This bracket holds the crank of a vehicle's lift and the gearmotor that turns it, on one axis 97 mm above a machined floor pad. The crank's bearing is 80 mm outside and 30.2 mm wide, and its near face lies 4.1 mm from the crank's disc; a 48 mm shoulder runs between them. From the other side comes the gearhead, with an 80 mm pilot, 6.7 mm long, and four M6 screws on a 100 mm circle. The pad has four M8 threads, 140 mm apart across the axis and 20 mm along it, and two 6 mm dowels 118 mm apart that stand 9 mm proud. A rod pulls nearly level on the crank with 3.5 kN, toward a guard that comes down to 15 mm above the axis, 51 mm in front of it. Build 800 a year.

Bearing and gearhead must share one axis, so a single 80 mm bore takes both. It is 37 mm deep and ends at a 3 mm lip with a 72 mm opening, and the gearhead's pilot keeps the bearing at that lip, with 0.1 mm of play so that the gearhead's flange seats. This asks for one accurate setting, so I mill the bracket from 40 mm 6061-T6 plate.

The pull tips it with 3500 × 97 = 340 N·m. Over 140 mm that is 2.4 kN on a pair of M8 screws, which is modest. The feet are 32 mm high and the sole is relieved between them, so it stands on two clear faces. Above the feet the sides taper to 96 mm across, which lets the guard pass.

One dowel enters a round hole, the other a 6 × 8 mm slot that points to it, so their spacing cannot jam. Corner radii of 10.5 mm let a 20 mm cutter run round.

The model, in CadQuery:

```python
"""Lift bracket. One bore centres both the crank's bearing and the gearhead, whose pilot keeps the bearing at the lip.

It is drawn lying on its crank side: the origin is on the crank's axis, in the lip's outer face; x points to the guard, y up from the pad, z to the gearhead.
PAD_Z, CRANK_Y, CRANK_Z and BRACKET_X are places in the vehicle.
"""

import cadquery as cq

PAD_Z = 40
END_THREAD = 18
CRANK_Y = -254
CRANK_Z = 137
CRANK_BEARING, BEARING_LIP = (40, 80, 30.2), (72, 3)  # a double-row ball bearing 3208 takes the rod's force off the gearhead
BRACKET_X = -75
BRACKET_THICK = 40
BRACKET_FOOT = 32
LIFT_PILOT = CRANK_BEARING[1]
LIFT_CIRCLE = 100
BRACKET_BOLTS, BRACKET_DOWELS = (20, 140), 118
DOWEL_D, DOWEL_DEEP, DOWEL_SLOT = 6, 12, 8  # one dowel stands in a hole of the bracket, the other in a slot that points to it
LEAD_IN = 0.5
PITCH = {3: 0.5, 4: 0.7, 5: 0.8, 6: 1, 8: 1.25}
FREE = {3: 3.4, 4: 4.5, 5: 5.5, 6: 6.6, 8: 9}


def corners(wide, long, about=(0, 0)):
    return [(about[0] + i * wide / 2, about[1] + j * long / 2) for i in (-1, 1) for j in (-1, 1)]


BRACKET_AT = (BRACKET_X + BRACKET_THICK / 2, CRANK_Y)
BRACKET_HOLES = corners(*BRACKET_BOLTS, BRACKET_AT)
DOWEL_HOLES = [(BRACKET_AT[0], BRACKET_AT[1] + j * BRACKET_DOWELS / 2) for j in (1, -1)]

BRACKET_SOLE = PAD_Z - CRANK_Z


def bracket_body():
    """It stands on two feet, with a gap between them."""
    sole, foot, toe = BRACKET_SOLE, BRACKET_SOLE + BRACKET_FOOT, BRACKET_BOLTS[1] / 2 + 10
    half = [(50, sole + 16), (50, sole), (toe, sole), (toe, foot), (52, foot), (48, 48)]
    return (
        cq.Workplane("XY")
        .polyline(half + [(-x, y) for x, y in half[::-1]])
        .close()
        .extrude(BRACKET_THICK)
        .edges("|Z")
        .edges(cq.selectors.BoxSelector((1 - toe, sole + 1, -1), (toe - 1, 50, BRACKET_THICK + 1)))
        .fillet(10.5)
    )


def on_sole(points):
    return [(y - CRANK_Y, x - BRACKET_X) for x, y in points]


gear_side = cq.Workplane("XY", origin=(0, 0, BRACKET_THICK))
sole_side = cq.Workplane("XZ", origin=(0, BRACKET_SOLE, 0))

bracket = (
    bracket_body()
    .copyWorkplane(gear_side)
    .cskHole(LIFT_PILOT, LIFT_PILOT + 2 * LEAD_IN, 90, BRACKET_THICK - BEARING_LIP[1])
    .copyWorkplane(gear_side)
    .hole(BEARING_LIP[0])
    .copyWorkplane(gear_side)
    .polarArray(LIFT_CIRCLE / 2, 45, 360, 4)
    .hole(6, END_THREAD)
    .copyWorkplane(gear_side)
    .polarArray(LIFT_CIRCLE / 2, 45, 360, 4)
    .hole(6 - PITCH[6], END_THREAD + 3 * PITCH[6])
)

hole, slot = on_sole(DOWEL_HOLES)
bracket = (
    bracket.copyWorkplane(sole_side)
    .pushPoints(on_sole(BRACKET_HOLES))
    .hole(FREE[8], BRACKET_FOOT)
    .copyWorkplane(sole_side)
    .pushPoints([hole])
    .cskHole(DOWEL_D, DOWEL_D + 2 * LEAD_IN, 90, DOWEL_DEEP)
    .copyWorkplane(sole_side)
    .pushPoints([slot])
    .slot2D(DOWEL_SLOT, DOWEL_D)
    .cutBlind(-DOWEL_DEEP)
    .edges(
        cq.selectors.BoxSelector(
            (slot[0] - DOWEL_SLOT / 2 - 1, BRACKET_SOLE - 1, slot[1] - DOWEL_D / 2 - 1),
            (slot[0] + DOWEL_SLOT / 2 + 1, BRACKET_SOLE + 1, slot[1] + DOWEL_D / 2 + 1),
        )
    )
    .chamfer(LEAD_IN)
)

result = bracket
```
